Rear half of a small gearbox; also holds motor, sensor, cell and board. Datum: housing centre, x forward, positions as (y, z), mm.
- Gear case: rim at x = 1.1, plate at x = 9.8; two 1.7 mm screws at (12.3, −11.5), (−13.15, 12.4).
- Gear pins 1 × 10 from x = 0.6 at (−2.23, −5.53), (−6.26, 2.37).
- Output journal 3.2 at (5.9, 0.6), up to 11 N.
- Motor 10 × 8 × 15, face x = 0.2, at (5.39, −9.41), 0.9 mN·m.
- Potentiometer 9 square, 3.6 deep, face x = −1.4, on the output axis; 1.2 lug above.
- Cell 15.6 × 27, upright, x = −7.9, y = −7.5; nub down, 0.6 high at least.
- Contacts 4 × 0.2 at z = ±14.3, roots 3.8 deep.
- Board 15.5 × 29 × 0.8, y = 12.4 to 13.2.
- Driver access at (−12.3, −11), (9.2, 12.3).
- Cavity 31.5 square, corner −y, −z cut by 2.
- 300,000 a year.

Gear centres and every bought part hang on this piece, so it is moulded in glass-filled PBT, which is stiff and hardly swells in damp air.

- A 0.9 mm plate carries everything. A raised pilot on it centres the gear case.
- The motor's pocket has flats that take its torque, and ribs that crush by 0.1 mm, so cans of varying size sit tight.
- The potentiometer is held against turning by a fork on its lug. Two hooks catch it by 0.3 mm. Windows under the hooks let the mould form them without slides.
- Saddles and end ribs with ramps centre the cell as it goes in. The lower ribs reach 0.6 mm further, because they carry the can's shoulder while the nub passes between them.
- The board slides into 1 mm slots, 10 mm long.
- Two 3.8 mm holes let a driver and the screw heads through.
- Plus and minus are raised on the bay's floor.

The model, in FreeCAD:

```python
"""Frame."""

import math
import FreeCAD as App
import Part
from FreeCAD import Vector

DRAFT = 0.5
KEY = 2.0  # one corner of the cavity is filled, so cover and drive go in one way only
MARK_H = 0.2
RIB_T = 1.1
MOTOR_PINION, FIRST_WHEEL = (0.3, 9, 0.45), (0.3, 48, -0.45)
SECOND_PINION, THIRD_WHEEL = (0.35, 10, 0.4), (0.35, 40, 0.05)
THIRD_PINION, OUTPUT_WHEEL = (0.5, 10, 0.4), (0.5, 30, 0.1)
FLOAT, OUTPUT_FLOAT = 0.04, 0.07  # centres are this much short, as the gears float apart on their pins and in their bushes


def pitch_r(gear):
    return gear[0] * gear[1] / 2


def centres(pinion, wheel):
    return pitch_r(pinion) + pitch_r(wheel) + pinion[0] * (pinion[2] + wheel[2])


def step(start, length, angle):
    """The point that lies a length from start, at an angle."""
    return (start[0] + length * math.cos(math.radians(angle)), start[1] + length * math.sin(math.radians(angle)))


OUTPUT_ANGLE, SECOND_ANGLE, MOTOR_ANGLE = 217, 117, -27
OUTPUT_AT = (5.9, 0.6)
FIRST_AT = step(OUTPUT_AT, centres(THIRD_PINION, OUTPUT_WHEEL) - OUTPUT_FLOAT, OUTPUT_ANGLE)
SECOND_AT = step(FIRST_AT, centres(SECOND_PINION, THIRD_WHEEL) - FLOAT, SECOND_ANGLE)
MOTOR_AT = step(FIRST_AT, centres(MOTOR_PINION, FIRST_WHEEL), MOTOR_ANGLE)
FRAME_X, FRAME_FACE, GEAR_FLOOR, GEAR_ROOF = 0.2, 1.1, 1.5, 9.8
FIRST_X = 1.8
SECOND_X = 3.25
END_PLAY = 0.07
AXLE_D = 1.0
AXLE_X = 0.6
STUB_D = 3.2
BUSH_PLAY = 0.12
PLATE = 15.6
FRAME_W = 30.8
GEAR_CLEAR = 0.5
PILOT_PLAY = 0.04
OUTPUT_ROOM, SECOND_ROOM, FIRST_ROOM, PINION_ROOM = 8.1, 7.6, 7.4, 2.4  # radii that the wheels' teeth sweep, to a tenth, and a wider one for the motor's pinion
POST_D = 2.8
SCREW_D = 1.7
PILOT_D = 1.35
PILOT_L = 5.5
BOSS_D = 3.6
DRIVER_D = 3.8
SHELL_SCREWS = [(-12.3, -11.0), (9.2, 12.3)]
CASE_SCREWS = [(12.3, -11.5), (-13.15, 12.4)]
AXLE_PLAY = 0.03
SEAT_PLAY, CRUSH, CRUSH_R = 0.1, 0.1, 0.4  # the motor's pocket stands clear, and its ribs are crushed, by so much a side
LEAD_IN, ROOT_R = 0.3, 0.4
MOTOR_D = 10.0
MOTOR_FLATS = 8.0
MOTOR_NOSE_D = 4.0
SEAT, SEAT_GAP, MOTOR_POCKET = 2.8, 6.0, 6.0
POT = 9.0
POT_L = 3.6
POT_X = -1.4
POT_FLOAT = 0.15  # the body rides on its shaft, with more room than the output gear has in its bushes
LUG_W, LUG_H, LUG_L, LUG_PLAY = 1.2, 1.2, 1.8, 0.06  # keeps the body from turning
HOOK_W, HOOK_T, HOOK_CATCH, HOOK_NOSE = 2.5, 1.0, 0.3, 0.8
HOOK_WINDOW, HOOK_RELIEF = 1.3, 0.3  # under each hook, and wider than it by so much a side
HOOK_X = POT_X - POT_L - POT_FLOAT
BUSH_D = 5.4
BUSH_X = POT_X + END_PLAY
CELL_D = 15.6
CELL_L = 27.0
NUB_LEAST = 0.6  # the lowest nub, which leaves the longest can
CELL_X, CELL_Y, CELL_PLAY = -7.9, -7.5, 0.1
SADDLE_Z = 6.0
SADDLE_W = 11.0
FRAME_SADDLE_H = 2.2
END_RIB_PITCH, END_RIB_L, END_RAMP_L, END_RAMP_H = 9.3, 12.0, 1.5, 1.2  # centre the cell before it meets the leaves
SIGN_Z, SIGN_L, SIGN_W = 9.8, 3.4, 0.8  # plus and minus
HOLDER_W, HOLDER_H, HOLDER_L = 6.0, 3.3, 2.2  # blocks that hold the contacts
STRIP_T, LEAF_W, CONTACT_Z = 0.2, 4.0, 14.3
ROOT_L = 3.8
BOARD_H = 29.0
BOARD_T = 0.8
BOARD_Y = 13.2
BOARD_PLAY, RAIL_L, RAIL_H, RAIL_LAP = 0.1, 10.0, 1.8, 0.7


def prism(points, direction):
    """A polygon, extruded."""
    return Part.Face(Part.makePolygon(points + points[:1])).extrude(direction)


def rod(x, length, at, radius, taper=0):
    """A round bar along X from level x, centred at (y, z)."""
    base, way = Vector(x, *at), Vector(math.copysign(1, length), 0, 0)
    if taper:
        end_radius = radius - abs(length) * math.tan(math.radians(taper))
        return Part.makeCone(radius, end_radius, abs(length), base, way)
    return Part.makeCylinder(radius, abs(length), base, way)


def block(x, length, at, width, height, taper=0):
    """A rectangular bar along X from level x, centred at (y, z)."""
    if not taper:
        return Part.makeBox(abs(length), width, height, Vector(min(x, x + length), at[0] - width / 2, at[1] - height / 2))
    inset = abs(length) * math.tan(math.radians(taper))
    wires = []
    for level, grow in ((x, 0), (x + length, -inset)):
        y, z = width / 2 + grow, height / 2 + grow
        points = [Vector(level, at[0] + a * y, at[1] + b * z) for a, b in ((1, 1), (-1, 1), (-1, -1), (1, -1))]
        wires.append(Part.makePolygon(points + points[:1]))
    return Part.makeLoft(wires, True, True)


def wrap(x, rounds, grow):
    """The wire at level x that wraps some rounds, given counterclockwise."""
    ways = []
    for (a, ra), (b, rb) in zip(rounds, rounds[1:] + rounds[:1]):
        span = (b[0] - a[0], b[1] - a[1])
        ways.append(math.degrees(math.atan2(span[1], span[0]) - math.acos((ra - rb) / math.hypot(*span))))
    edges = []
    for k, (centre, radius) in enumerate(rounds):
        turn = (ways[k] - ways[k - 1]) % 360
        start, middle, end = [Vector(x, *step(centre, radius + grow, ways[k - 1] + part * turn)) for part in (0, 0.5, 1)]
        edges.append(Part.Arc(start, middle, end).toShape())
        after, after_radius = rounds[(k + 1) % len(rounds)]
        edges.append(Part.LineSegment(end, Vector(x, *step(after, after_radius + grow, ways[k]))).toShape())
    return Part.Wire(edges)


def gear_room(x, grow):
    """The outline that wraps the whole train, on the plane square to X."""
    rounds = [(OUTPUT_AT, OUTPUT_ROOM), (SECOND_AT, SECOND_ROOM), (FIRST_AT, FIRST_ROOM), (MOTOR_AT, PINION_ROOM)]
    return Part.Face(wrap(x, rounds, grow))


def keyed(x, length, width, height, radius, key=KEY):
    """A rounded rectangular plate with its lower left corner cut off."""
    y, z = width / 2, height / 2
    plate = prism([Vector(x, *at) for at in ((key - y, -z), (y, -z), (y, z), (-y, z), (-y, key - z))], Vector(length, 0, 0))
    return plate.makeFillet(radius, [e for e in plate.Edges if e.BoundBox.XLength > length / 2])


def flat_can(x, length, grow, taper=0, top=MOTOR_D):
    """The motor's shape: a round with two flats, cut off at a height above its axis."""
    middle = (MOTOR_AT[0], MOTOR_AT[1] + (top - MOTOR_D) / 2)
    can = rod(x, length, MOTOR_AT, MOTOR_D / 2 + grow, taper)
    return can.common(block(x, length, middle, MOTOR_FLATS + 2 * grow, MOTOR_D + top, taper))


def motor_seat():
    """The motor's pocket, with two crush ribs on each flat and on each round."""
    y = MOTOR_FLATS / 2 + CRUSH_R - CRUSH
    z = MOTOR_FLATS / 6
    spots = [(MOTOR_AT[0] + a * y, MOTOR_AT[1] + b * z) for a in (-1, 1) for b in (-1, 1)]
    spots += [step(MOTOR_AT, MOTOR_D / 2 + CRUSH_R - CRUSH, angle) for angle in (45, 135, 225, 315)]
    return flat_can(FRAME_X, -SEAT, SEAT_PLAY).cut([rod(FRAME_X, -SEAT, at, CRUSH_R) for at in spots])


def rim_edges(part, x, around, within):
    """The edges at level x that lie within a distance of any of the (y, z) points."""
    found = []
    for edge in part.Edges:
        ends = edge.FirstParameter, edge.LastParameter
        points = [edge.valueAt(ends[0]), edge.valueAt(sum(ends) / 2)]
        if all(abs(p.x - x) < 1e-4 and any((p - Vector(x, *at)).Length < within for at in around) for p in points):
            found.append(edge)
    return found


def hook_windows():
    """The openings under the potentiometer's hooks."""
    offset = (POT + 2 * POT_FLOAT - HOOK_WINDOW) / 2
    return [block(FRAME_X, GEAR_FLOOR - FRAME_X, (OUTPUT_AT[0] + way * offset, OUTPUT_AT[1]), HOOK_WINDOW, HOOK_W + 2 * HOOK_RELIEF)
            for way in (-1, 1)]


# Rear half of the gearbox, with seats for motor, potentiometer, cell, contacts and board
frame = keyed(FRAME_X, FRAME_FACE - FRAME_X, FRAME_W, 2 * PLATE, 0.8)

# Pilot for the gear case, thrust pads and screw posts
pilot = gear_room(FRAME_FACE, GEAR_CLEAR - PILOT_PLAY).extrude(Vector(GEAR_FLOOR - FRAME_FACE, 0, 0))
pilot = pilot.makeChamfer(LEAD_IN / 2, [e for e in pilot.Edges if e.CenterOfMass.x > GEAR_FLOOR - 0.01])
first_post = rod(GEAR_FLOOR, FIRST_X - END_PLAY - GEAR_FLOOR, FIRST_AT, POST_D / 2)
second_l = SECOND_X - END_PLAY - GEAR_FLOOR
second_post = rod(GEAR_FLOOR, second_l, SECOND_AT, POST_D / 2).cut(rod(GEAR_FLOOR, second_l, FIRST_AT, FIRST_ROOM + LEAD_IN))
bosses = [rod(FRAME_FACE, GEAR_ROOF - FRAME_FACE, at, BOSS_D / 2, 2 * DRAFT) for at in CASE_SCREWS]
frame = frame.fuse([pilot, first_post, second_post] + bosses).removeSplitter()
frame = frame.makeFillet(ROOT_R, rim_edges(frame, FRAME_FACE, CASE_SCREWS, BOSS_D / 2 + 0.1))

# Blocks for the contacts; the lower one stands in a notch of the gear case's wall
room = gear_room(FRAME_FACE, GEAR_CLEAR - LEAD_IN / 3).extrude(Vector(HOLDER_L, 0, 0))
holders = [block(FRAME_FACE, HOLDER_L, (CELL_Y, end * (PLATE - HOLDER_H / 2)), HOLDER_W, HOLDER_H).cut(room) for end in (1, -1)]
frame = frame.fuse(holders).removeSplitter()

# Pocket for the motor, open toward the potentiometer
wall = flat_can(FRAME_X, -MOTOR_POCKET, RIB_T + 0.05, 2 * DRAFT, 2.5)
seat = flat_can(FRAME_X, -SEAT, RIB_T - 0.1)
seat = seat.cut(block(FRAME_X, -SEAT, (MOTOR_AT[0], MOTOR_AT[1] + MOTOR_D / 2), SEAT_GAP, MOTOR_D))
frame = frame.fuse([wall, seat]).removeSplitter()
frame = frame.cut(motor_seat())
frame = frame.cut(flat_can(FRAME_X - MOTOR_POCKET, MOTOR_POCKET - SEAT, SEAT_PLAY + 0.1, 2 * DRAFT))

# Rear bush of the output gear; the potentiometer is pressed on until it meets this
holds = [rod(FRAME_X, BUSH_X - FRAME_X, OUTPUT_AT, BUSH_D / 2)]

# Fork for the potentiometer's lug, with a lead-in
side = POT / 2 + POT_FLOAT
gap, end = (LUG_W + LUG_PLAY) / 2, LUG_L - POT_X
prong = [(gap, -FRAME_X), (gap + RIB_T, -FRAME_X), (gap + RIB_T - 0.05, end), (gap + LEAD_IN, end), (gap, end - 2 * LEAD_IN)]
for way in (-1, 1):
    points = [Vector(-v, OUTPUT_AT[0] + way * u, OUTPUT_AT[1] + side) for u, v in prong]
    holds.append(prism(points, Vector(0, 0, LUG_H + LEAD_IN)))

# Two hooks catch behind it, each over a window in the plate
barb = POT / 2 - HOOK_CATCH
hook = [(side, -FRAME_X), (side + HOOK_T + 0.05, -FRAME_X), (side + HOOK_T - 0.05, -HOOK_X),
        (side + HOOK_T - 0.2, HOOK_NOSE - HOOK_X), (side, HOOK_NOSE - HOOK_X), (barb, 0.1 - HOOK_X), (barb, -HOOK_X), (side, -HOOK_X)]
for way in (-1, 1):
    points = [Vector(-v, OUTPUT_AT[0] + way * u, OUTPUT_AT[1] - HOOK_W / 2) for u, v in hook]
    holds.append(prism(points, Vector(0, 0, HOOK_W)))
frame = frame.fuse(holds).removeSplitter()
frame = frame.cut(hook_windows())

# Saddles for the cell
frame = frame.fuse([block(FRAME_X, -FRAME_SADDLE_H, (CELL_Y, z), SADDLE_W, RIB_T) for z in (-SADDLE_Z, SADDLE_Z)]).removeSplitter()
reach = SADDLE_Z + RIB_T
frame = frame.cut(Part.makeCylinder(CELL_D / 2 + CELL_PLAY, 2 * reach, Vector(CELL_X, CELL_Y, -reach)))

# Ribs on each side of the leaves, with ramps that centre the cell between them.
# The nub passes between the lower pair, so these stand higher and carry the can's shoulder.
rib_end = FRAME_X - END_RIB_L
for end, can_z in ((1, CELL_L / 2), (-1, CELL_L / 2 - NUB_LEAST)):
    rib_z = can_z + CELL_PLAY
    ribs = [block(FRAME_X, -END_RIB_L, (CELL_Y + way * END_RIB_PITCH / 2, end * (PLATE + rib_z) / 2), RIB_T, PLATE - rib_z, DRAFT)
            for way in (-1, 1)]
    ramp = prism([Vector(rib_end + x, CELL_Y - END_RIB_PITCH, end * (rib_z + z)) for x, z in ((0, 0), (END_RAMP_L, 0), (0, END_RAMP_H))],
                 Vector(0, 2 * END_RIB_PITCH, 0))
    frame = frame.fuse([rib.cut(ramp) for rib in ribs]).removeSplitter()

# Minus above and plus below, raised on the floor of the bay
signs = [block(FRAME_X, -MARK_H, (CELL_Y, z), SIGN_L, SIGN_W) for z in (SIGN_Z, -SIGN_Z)]
signs.append(block(FRAME_X, -MARK_H, (CELL_Y, -SIGN_Z), SIGN_W, SIGN_L))
frame = frame.fuse(signs).removeSplitter()

# Rails with edge slots for the board
slot_y = BOARD_Y - BOARD_T / 2
rail_y = BOARD_T / 2 + BOARD_PLAY + RIB_T - ROOT_R
rail_z = RAIL_H / 2 - ROOT_R
inset = RAIL_L * math.tan(math.radians(DRAFT))
rails = []
for end in (-1, 1):
    z = end * (BOARD_H - 2 * RAIL_LAP + RAIL_H) / 2
    corners = [((slot_y + a * rail_y, z + b * rail_z), ROOT_R) for a, b in ((1, 1), (-1, 1), (-1, -1), (1, -1))]
    rails.append(Part.makeLoft([wrap(FRAME_X, corners, 0), wrap(FRAME_X - RAIL_L, corners, -inset)], True, True))
frame = frame.fuse(rails).removeSplitter()
frame = frame.cut(block(FRAME_X, -RAIL_L, (slot_y, 0), BOARD_T + 2 * BOARD_PLAY, BOARD_H + 3 * BOARD_PLAY, -DRAFT))

# Contact slots: two lips outside the blade and one rib inside it
leaf_h = STRIP_T + 0.8
slot = block(FRAME_X, ROOT_L, (CELL_Y, CONTACT_Z - leaf_h / 2), LEAF_W, leaf_h)
slot = slot.fuse(block(FRAME_X, ROOT_L, (CELL_Y, CONTACT_Z + 1), LEAF_W - 1.6, 2))
slot = slot.cut(block(FRAME_X, ROOT_L, (CELL_Y, CONTACT_Z - STRIP_T - 0.5), 1.2, 1)).removeSplitter()
frame = frame.cut([slot, slot.mirror(Vector(0, 0, 0), Vector(0, 0, 1))])

# Bushing, motor nose, pin seats, pilots and ways for the driver
holes = [rod(GEAR_ROOF, BUSH_X - GEAR_ROOF, OUTPUT_AT, (STUB_D + BUSH_PLAY) / 2),
         rod(GEAR_ROOF, FRAME_X - GEAR_ROOF, MOTOR_AT, (MOTOR_NOSE_D + 0.1) / 2)]
for at in (FIRST_AT, SECOND_AT):
    holes.append(rod(GEAR_ROOF, AXLE_X - GEAR_ROOF, at, (AXLE_D + AXLE_PLAY) / 2))
sink_r = SCREW_D / 2 + 0.05
for at in CASE_SCREWS:
    holes.append(rod(GEAR_ROOF, -PILOT_L, at, PILOT_D / 2))
    holes.append(Part.makeCone(sink_r, 0, sink_r, Vector(GEAR_ROOF, *at), Vector(-1, 0, 0)))
for at in SHELL_SCREWS:
    holes.append(rod(GEAR_ROOF, FRAME_X - GEAR_ROOF, at, DRIVER_D / 2))
frame = frame.cut(holes)
rims = rim_edges(frame, FIRST_X - END_PLAY, [FIRST_AT], AXLE_D) + rim_edges(frame, SECOND_X - END_PLAY, [SECOND_AT], AXLE_D)
frame = frame.makeChamfer(LEAD_IN / 2, rims)

# The screw posts are cored from behind
frame = frame.cut([rod(FRAME_X, GEAR_ROOF - PILOT_L - FRAME_X - 0.9, at, PILOT_D / 2 + 0.1, 2 * DRAFT) for at in CASE_SCREWS])

result = frame.removeSplitter()
Part.show(result)
```
